Requirements for the knob-side cover of a toy clockwork, 100,000 a year. Datum: winding axis x = y = 0, z toward the knob.

- Starts on the partition at z = 0.2; a leg swings beyond z = 5.2, up to y = 4.5.
- Spring case: 1.3 mm pins up to z = 2.6 at (−7.9, −14.5), (5.8, 5.8), (−5.8, 5.8), (7.9, −6.6). Latch bars at x = ±7.6, undersides at z = 3.8, windows 2.2 mm wide there.
- Drive gear: radius 6.09 mm to z = 2.4, hub 3 mm across to z = 3.3, on a 1.5 mm shaft. A pull on the knob presses the hub outward with 30 N.
- Idler at (−4.09, −7.34): radius 2.97, top at z = 2.4, free to lift unless stopped.
- Cam gear at (0, −8.3): radius 4.47, z = 2.7 to 3.7, 2.0 mm shaft running through.
- Pivot of 1.0 mm at (4.58, −11.16).
- Cradle: 19.3 mm gap in x, seat at y = −16.2. Two hooks hold the case down by its shoulders: undersides at y = −4.95, reaching in to x = ±9.1.
- The body's arm, at z = 14.5, y = 6, can back the case up.

The pull on the knob decides the floor. Taken as a supported disc 12.9 mm across with the shaft's 1.6 mm hole, a 1.0 mm floor would see about 74 MPa at the hole's rim under 30 N, too much for ABS. At 1.6 mm all over it would be about 29 MPa. So the floor is 0.6 mm thicker round the winding shaft, except over the cam gear, which needs the room. That thinner edge makes a test under 30 N necessary.

A tongue 6 × 1.4 mm reaches out to z = 14.3 and meets the tin arm after about 0.2 mm.

Everything is one ABS moulding with 0.6° draft. The rooms follow the gears, with 0.36 mm round the drive gear. A 1.4 mm peg ends 0.1 mm above the idler and keeps it on its axle. It stands on the idler's far side from the cam gear, clear of that gear's teeth.

Sockets of 1.28 mm grip the pins lightly. Two sloped catches, 0.45 mm high, spread the latches and overlap them by about 0.35 mm. Their sides lean 3° for the mould.

The model, in build123d:

```python
"""Gear case. The room of the drive gear, the idler and the cam gear, sockets for the pins, and a catch for each latch."""

import math
from build123d import *

SHAFT_D = 1.5
DRAFT, LEAD, PLAY = 0.6, 0.2, 0.1  # of mouldings; lead-in chamfers; on a running diameter and at each end of an arbor
SHUT_OFF = 3  # lean of the edges along which a mould's two halves shut on each other
WALL, CASE_X = 1.0, 5.0  # the whole clockwork's case lies between minus and plus CASE_X; this part's outer face is at plus CASE_X
FLOOR_X = CASE_X - WALL
SPRING_W = 3.0
PART_LO = -FLOOR_X + SPRING_W + 2 * PLAY  # faces of the partition
PART_HI = PART_LO + WALL
CASE_TOP, CASE_SHOULDER, CASE_BOTTOM = 7.5, -5.0, -16.2  # from the winding shaft
CASE_NARROW, CASE_WIDE, CASE_R, SHOULDER_R = 7.5, 9.6, 1.6, 0.4  # half depths, corners
WHEEL_ROOM_R = 6.45
IDLER_ROOM_R = 3.25
CAM_GEAR_ROOM_R = 4.9
ROOM_R = 0.6
FLOOR_R = 0.3
THRUST_T = 0.6  # the gear case is this much thicker round the winding shaft, where it takes a pull on the knob
PIN_D = 1.3
PIN_TIGHT = 0.02
SOCKET_L = 3.0
BOSS_D = 3.0
HOLE_PIN = (-7.9, -14.5)
SLOT_PIN = (5.8, 5.8)
FREE_PINS = [(-5.8, 5.8), (7.9, -6.6)]
PINS = [HOLE_PIN, SLOT_PIN, *FREE_PINS]
LATCH_BAR = 1.2
LATCH_GAP = 0.05
CATCH_W, CATCH_HIGH, CATCH_LAND = 2.2, 0.45, 0.4  # the catches are this wide at the partition, and narrow toward the latches' bars
CATCH_X = CASE_X - LATCH_BAR - LATCH_GAP
BRACE_W, BRACE_T, BRACE_UP, BRACE_X = 6.0, 1.4, 6.1, 14.3  # a pull on the knob goes through this tongue into the arm
MODULE = 0.3
DRIVE_TEETH = 38
IDLER_TEETH = 18
CAM_PINION = 10
CAM_TEETH = 28
MID_PINION = 8
CAM_DROP = 8.3
TO_CAM = -90
TO_MID = -32
KEEPER_D = 1.4
KEEPER_AT = 1.5
PIVOT_D = 1.0
CLUTCH_LO = PART_HI + PLAY
CLUTCH_T, WEB_T = 1.3, 0.8
WEB_LO = CLUTCH_LO + CLUTCH_T
DRIVE_HI = WEB_LO + WEB_T
CAM_SHAFT_D = 2.0


def polar(r, angle):
    return Vector(r * math.cos(math.radians(angle)), r * math.sin(math.radians(angle)))


WIND_AT = Vector(0, 0)
CAM_AT = WIND_AT + polar(CAM_DROP, TO_CAM)
IDLER_REACH, IDLER_TO_CAM = MODULE * (DRIVE_TEETH + IDLER_TEETH) / 2, MODULE * (IDLER_TEETH + CAM_PINION) / 2
TO_IDLER = TO_CAM - math.degrees(math.acos((IDLER_REACH ** 2 + CAM_DROP ** 2 - IDLER_TO_CAM ** 2) / (2 * IDLER_REACH * CAM_DROP)))
IDLER_AT = WIND_AT + polar(IDLER_REACH, TO_IDLER)
MID_AT = CAM_AT + polar(MODULE * (CAM_TEETH + MID_PINION) / 2, TO_MID)


def level(z):
    return Plane.XY.offset(z)


def turned(profile):
    """A body of revolution about z through the (radius, z) corners of its outside."""
    with BuildPart(mode=Mode.PRIVATE) as part:
        with BuildSketch(Plane.XZ):
            Polygon((0, profile[0][1]), *profile, (0, profile[-1][1]), align=None)
        revolve(axis=Axis.Z)
    return part.part


def bore(d, mouth, end):
    """The tool for a hole from z = mouth to z = end, with a lead-in at its mouth."""
    return turned([(d / 2 + LEAD, mouth), (d / 2, mouth + math.copysign(LEAD, end - mouth)), (d / 2, end)])


def case_outline():
    side = [(CASE_WIDE, CASE_BOTTOM), (CASE_WIDE, CASE_SHOULDER), (CASE_NARROW, CASE_SHOULDER), (CASE_NARROW, CASE_TOP)]
    with BuildSketch(mode=Mode.PRIVATE) as outline:
        Polygon(*side, *[(-x, y) for x, y in side[::-1]], align=None)
        bottom, shoulders, top = outline.vertices().group_by(Axis.Y)
        fillet(bottom + top, CASE_R)
        fillet(outline.vertices().filter_by_position(Axis.Y, CASE_SHOULDER - PLAY, CASE_SHOULDER + PLAY), SHOULDER_R)
    return outline.sketch


def train_room():
    """The inside of the case's wide lower part, clear of the bosses of its pins."""
    with BuildSketch(mode=Mode.PRIVATE) as room:
        with Locations((0, (CASE_SHOULDER + CASE_BOTTOM) / 2)):
            Rectangle(2 * (CASE_WIDE - WALL), CASE_SHOULDER - CASE_BOTTOM - 2 * WALL)
        fillet(room.vertices().filter_by(lambda v: min(math.dist((v.X, v.Y), pin) for pin in PINS) > BOSS_D), ROOM_R)
        with Locations(*PINS):
            Circle(BOSS_D / 2, mode=Mode.SUBTRACT)
    return room.sketch


def brace(side):
    """A tongue from the case's outer face to the inside of the arm."""
    with BuildPart(mode=Mode.PRIVATE) as part:
        with BuildSketch(level(side * CASE_X)):
            with Locations((0, BRACE_UP)):
                RectangleRounded(BRACE_W, BRACE_T, FLOOR_R)
        extrude(amount=side * (BRACE_X - CASE_X), taper=DRAFT)
    return part.part


with BuildPart() as part:
    with BuildSketch(level(PART_HI)):
        add(case_outline())
    extrude(amount=CASE_X - PART_HI, taper=DRAFT)
    with BuildSketch(level(PART_HI)):
        add(train_room())
        Circle(WHEEL_ROOM_R)
        with Locations(IDLER_AT):
            Circle(IDLER_ROOM_R)
        with Locations(CAM_AT):
            Circle(CAM_GEAR_ROOM_R)
    extrude(amount=FLOOR_X - PART_HI, taper=DRAFT, mode=Mode.SUBTRACT)
    fillet(part.edges().filter_by_position(Axis.Z, FLOOR_X - PLAY, FLOOR_X + PLAY), FLOOR_R)
    with BuildSketch(level(FLOOR_X)):
        Circle(WHEEL_ROOM_R + LEAD)
        with Locations(CAM_AT):
            Circle(CAM_GEAR_ROOM_R, mode=Mode.SUBTRACT)
    extrude(amount=-THRUST_T)
    with Locations(IDLER_AT + (IDLER_AT - CAM_AT).normalized() * KEEPER_AT):
        add(turned([(KEEPER_D / 2, FLOOR_X), (KEEPER_D / 2 - PLAY, DRIVE_HI + PLAY)]))
    add(brace(1))
    for at, d, mouth in ((WIND_AT, SHAFT_D, FLOOR_X - THRUST_T), (CAM_AT, CAM_SHAFT_D, FLOOR_X), (MID_AT, PIVOT_D, FLOOR_X)):
        with Locations(at):
            add(bore(d + PLAY, mouth, CASE_X), mode=Mode.SUBTRACT)
    with Locations(*PINS):
        add(bore(PIN_D - PIN_TIGHT, PART_HI, PART_HI + SOCKET_L), mode=Mode.SUBTRACT)
    with BuildPart():
        with BuildSketch(Plane.XZ):
            Polygon((CASE_NARROW - PLAY, PART_HI), (CASE_NARROW, PART_HI), (CASE_NARROW + CATCH_HIGH, CATCH_X - CATCH_LAND),
                    (CASE_NARROW + CATCH_HIGH, CATCH_X), (CASE_NARROW - PLAY, CATCH_X), align=None)
            mirror(about=Plane.YZ)
        extrude(amount=CATCH_W, both=True)
        with BuildSketch(level(PART_HI)):
            Rectangle(2 * CASE_WIDE, CATCH_W)
        extrude(amount=CATCH_X - PART_HI, taper=SHUT_OFF, mode=Mode.INTERSECT)

result = part.part
```
